Air rises in one half of a PCR cabinet's hollow back and descends in the other. Please design the upright partition between them, fixed to the outer skin.

Measure x from mid-width, where the partition stands, y back from the front panel's rear face, z up from the duct's top. The outer skin is 1.5 mm aluminium with its inner face at y 29.3. It is closed above by a flange with its underside at z 484.5 and an inside bend radius of 1.5 mm. The duct has an upright flange against the front panel, 1.5 mm thick and 17 mm high, with an inside bend radius of 1.5 mm at its foot. Up to z 90 the front panel already stands; the rest is fitted afterwards and must not be held off. Cables and connectors leave x -45 to 44 free.

The fan gives 45 Pa and 13.6 m³/h; at most a tenth may slip across. Air is at 5 to 40 °C. The quantity is 600 a year.

The partition has to part two air streams without holding the front panel off, so I fix it at the rear only and leave a 0.5 mm gap in front. With the gaps at both ends, about 300 mm² would stay open. At the fan's full 45 Pa that would pass 0.6 x 0.0003 x √(2 x 45 / 1.2) x 3600 = 5.6 m³/h, four times the 1.36 m³/h allowed. After powder coating, the partition therefore gets a self-adhesive strip of soft silicone sponge, 3 mm thick and 10 mm wide, on the flat side of the upright leg. The strip follows the front edge, the notch and both ends back to the skin, and reaches 0.5 mm further than each gap; it yields, and so does not hold the front panel off. I allow 20 mm² for what stays open at the strip's corners and behind the sheet's bend, which passes 5.6 x 20 / 300 = 0.4 m³/h. The slip that remains is to be tested.

It is an angle of 1.5 mm 5052, laser cut and folded once. The pressure puts only 45 x 0.029 x 0.48 = 0.6 N on it, so it needs no further stiffening. The foot is 18 mm wide, which leaves 15 mm flat beyond the bend for spot welds to the skin. Using the skin's own alloy allows those welds, and both are powder coated together.

The angle is 482.5 mm long. It starts 0.5 mm above the duct and ends 1.5 mm below the top flange, clear of that flange's bend radius. A notch at the lower front corner passes the duct's upright flange with 0.5 mm behind it and 1 mm above. At the foot of that flange, however, the bend would come within 0.1 mm of a square lower corner of the notch, which could touch. That corner is therefore cut off by 1 mm at 45°, which gives 0.5 mm there too. The model below shows the metal alone, without the sponge strip.

CAD program (OpenSCAD, mm):

```openscad
// Divider. Angle that parts the hollow back into an inlet and an outlet half
// Here y starts at the front panel's front face, 1.2 before the brief's datum, and z at the bench, 127 below it
// The sponge strip that seals the front edge, the notch and both ends is stuck on after coating, and isn't drawn

$fn = 96;

SS = 1.2;
AL = 1.5;
HOOD_Z = 613;
BACK_DEPTH = 32;
DUCT_TOP = 127;

WIDTH = 18;
BEND_R = 2 * AL;  // outer radius of the bend

function arc(c, r, a0, a1, n = $fn / 4) =
    [for (i = [0 : n]) let (a = a0 + (a1 - a0) * i / n) c + r * [cos(a), sin(a)]];

// Section of bent sheet: a leg along y, then a flange along x
module bent(y0, y1, width, t, outer_radius) {
    c = [outer_radius, y1 - outer_radius];
    polygon(concat(
        [[0, y0]],
        arc(c, outer_radius, 180, 90),
        [[width, y1], [width, y1 - t]],
        arc(c, outer_radius - t, 90, 180),
        [[t, y0]]
    ));
}

difference() {
    translate([0, 0, DUCT_TOP + 0.5])
        linear_extrude(height = HOOD_Z - DUCT_TOP - 2 * AL - 0.5)
            bent(SS + 0.5, BACK_DEPTH - AL, WIDTH, AL, BEND_R);
    translate([0, SS, DUCT_TOP])
        cube([4 * AL, 2 * (AL + 0.5), 36], center = true);  // clears the duct's flange
    translate([0, SS + AL + 0.5, DUCT_TOP + 0.5])
        rotate([45, 0, 0])
            cube([4 * AL, sqrt(2), 4], center = true);  // takes 1 mm off the notch's lower corner, to clear the flange's bend
}
```
